We need the piece that carries the six tuners beyond the neck of an electric guitar, 5,000 a year. Take the nut's back edge, on the neck's top plane, as datum.

The head's face falls away from there at 14°. The neck ends in a tongue whose flat underside lies 15 mm below the neck's top plane and parallel to it, from 5.5 to 51.5 mm beyond the datum. Two 3 mm pins cross that plane at ±18 mm, 29.5 mm out. The neck's round back, 43 mm wide and 15.5 mm deep at the nut's front, must run on into the head. The truss rod's cover lies on the face; one of its 2 x 10 wood screws, on the centre line 47 mm along the face, goes through 1.5 mm of cover and the tongue into the head.

Each tuner needs a 10 mm hole and 14 mm of wood to clamp. Its case lies behind the head and reaches 13.5 mm from the post toward the key; the key must stand outside the edge. Keys are 19 mm wide and need room for fingers between them. One 2 x 12 wood screw, 10.5 mm from the post on the side away from the key, goes in from the back through 2.5 mm of metal.

Strings leave the nut 7 mm apart and should run on nearly straight. Each pulls 77 N, 7 mm above the face.

Six posts pull toward the nut, so the grain should run along the head. It is therefore a mahogany board of its own, sawn, routed to 14 mm and lacquered. Only the throat stays thicker, down to 15.1 mm below the face's plane, so the board must start thicker than that. The scarf is cut with the board on an angle plate and meets the neck's tongue between two shoulders; at the nearer one the head starts only about 2 mm thick, so the throat blends smoothly.

All tuners stand in one row at 24.5 mm pitch, which leaves 5.5 mm between keys. The row leans 14.5° across the head. Each post then stands about 6 mm further over than the last, close to the strings' 7 mm spacing, and the strings bend sideways by only about 2°.

The bass edge is straight and parallel to the row, 14.3 mm from the posts. That hides the 13.5 mm case and leaves the key outside. The tuner screws' pilot holes are 1.4 mm wide and 10.5 mm deep, so they stop 3.5 mm short of the face. The cover screw's is as wide and goes 9.5 mm down from the face, the last 5.8 mm of it in the head.

The part in CadQuery (millimetres):

```python
"""Head.

It is first shaped on the neck, where y counts from the nut's front, 4.5 mm before the brief's datum.
The result has its origin at the datum, with y along the head's face and z out of it.
"""

import cadquery as cq

COVER_SCREW = (2, 10)
TUNER_SCREW = (2, 12)
PILOT = 0.7  # of the screw's diameter
NUT_W = 43
END_W = 56
BOARD_L = 462
NUT_DEPTH, END_DEPTH, NECK_SIDE = 15.5, 18, 1.5
BLEND_R = 20
PIN_HOLE = 2.95
PIN_L = 6
NUT_T = 4.5
HEAD_TILT, HEAD_T, THROAT_L, THROAT_AT, THROAT_R = 14, 14, 40, 12, 100
SCARF_FROM, SCARF_TO, SCARF_DEPTH, SCARF_PINS = 10, 56, 15, [(-18, 34), (18, 34)]  # on the neck: the head is glued under its end, between two shoulders, and the lacquer hides the seam
HEAD_FLARE = [(22, 0), (23, 12), (26.5, 23), (33, 34), (43, 43)]
HEAD_WAIST = [(43, 43), (40, 53), (33, 67), (28, 90), (30, 105), (36.5, 120)]
HEAD_TIP = [(36.5, 120), (31, 135), (27.5, 160), (32, 178), (38, 200), (33, 217), (19, 224), (6, 217.5), (-0.5, 205.5), (-3, 197)]
ROD_COVER_T = 1.5
ROD_COVER_SCREW_AT = (0, 47)
FIRST_POST, TUNER_PITCH, ROW_ANGLE = (-22, 67), 24.5, 14.5
TUNERS = 6
CASE_EAR_T = 2.5
TUNER_SCREW_AT = (0, -10.5)
TUNER_HOLE = 10


def half_width(y):
    return (NUT_W - (END_W - NUT_W) * y / BOARD_L) / 2


def pilot_depth(screw, through):
    return screw[1] - through + 1


HEAD_ON_NECK = cq.Location((0, NUT_T, 0), (1, 0, 0), -HEAD_TILT)


def neck_section(y):
    """Outline of the round back at y; it swells into the head."""
    throat = y**2 / (2 * BLEND_R)
    half, side = half_width(y) + throat, NECK_SIDE + throat
    depth = NUT_DEPTH - NECK_SIDE - (END_DEPTH - NUT_DEPTH) * y / BOARD_L
    return (
        cq.Workplane("XZ", origin=(0, y, 0))
        .moveTo(0, -side)
        .ellipseArc(half, depth, 180, 360, startAtCurrent=False)
        .lineTo(half, 0)
        .lineTo(-half, 0)
        .close()
        .val()
    )


def head_outline():
    left = [(-x, y) for x, y in reversed(HEAD_FLARE)]
    return (
        cq.Workplane("XY")
        .spline(HEAD_FLARE)
        .spline(HEAD_WAIST)
        .spline(HEAD_TIP)
        .lineTo(*left[0])
        .spline(left)
        .close()
    )


def neck_blank():
    """The neck as sawn from the side."""
    far = 2 * HEAD_TIP[-1][1]
    head = [
        (HEAD_ON_NECK * cq.Location((0, y, z))).toTuple()[0][1:]
        for y, z in ((THROAT_AT, -HEAD_T), (far, -HEAD_T), (far, 0))
    ]
    corner = head[0]
    return (
        cq.Workplane("YZ")
        .polyline([(-THROAT_L, 0), (-THROAT_L, corner[1]), *head, (NUT_T, 0)])
        .close()
        .extrude(END_W, both=True)
        .edges(cq.selectors.NearestToPointSelector((0, *corner)))
        .fillet(THROAT_R)
    )


def carved_throat():
    steps = 8
    swell = cq.Solid.makeLoft([neck_section(THROAT_L * k / steps) for k in range(steps + 1)])
    beyond = cq.Workplane("XY", origin=(0, THROAT_L, 0)).box(
        2 * END_W, BOARD_L, BOARD_L, centered=(True, False, False)
    ).translate((0, 0, -BOARD_L))
    return cq.Workplane(obj=swell).union(beyond)


def beyond_scarf():
    end = SCARF_TO + BOARD_L
    return (
        cq.Workplane("YZ")
        .polyline([
            (SCARF_FROM, -SCARF_DEPTH),
            (SCARF_TO, -SCARF_DEPTH),
            (SCARF_TO, 0),
            (end, 0),
            (end, -BOARD_L),
            (SCARF_FROM, -BOARD_L),
        ])
        .close()
        .extrude(END_W, both=True)
    )


scarf_pins = (
    cq.Workplane("XY", origin=(0, 0, -SCARF_DEPTH))
    .pushPoints(SCARF_PINS)
    .circle(PIN_HOLE / 2)
    .extrude((PIN_L + 0.4) / 2, both=True)
)
on_neck = neck_blank().intersect(carved_throat()).intersect(beyond_scarf()).cut(scarf_pins)

# Round the head, in its own frame
head = cq.Workplane(obj=on_neck.val().moved(HEAD_ON_NECK.inverse)).intersect(
    head_outline().extrude(THROAT_L, both=True)
)

cover_screw = (
    cq.Workplane("XY")
    .center(*ROD_COVER_SCREW_AT)
    .circle(PILOT * COVER_SCREW[0] / 2)
    .extrude(-pilot_depth(COVER_SCREW, ROD_COVER_T))
)

# The tuners sit on the underside, in a slanted row
row = cq.Workplane("XY", origin=(*FIRST_POST, -HEAD_T)).transformed(rotate=(0, 0, 90 - ROW_ANGLE))
posts = [(i * TUNER_PITCH, 0) for i in range(TUNERS)]
tuner_holes = row.pushPoints(posts).circle(TUNER_HOLE / 2).extrude(HEAD_T + 1, both=True)
tuner_screws = (
    row.pushPoints([(x + TUNER_SCREW_AT[0], y + TUNER_SCREW_AT[1]) for x, y in posts])
    .circle(PILOT * TUNER_SCREW[0] / 2)
    .extrude(pilot_depth(TUNER_SCREW, CASE_EAR_T), both=True)
)

result = head.cut(cover_screw).cut(tuner_holes).cut(tuner_screws)
```
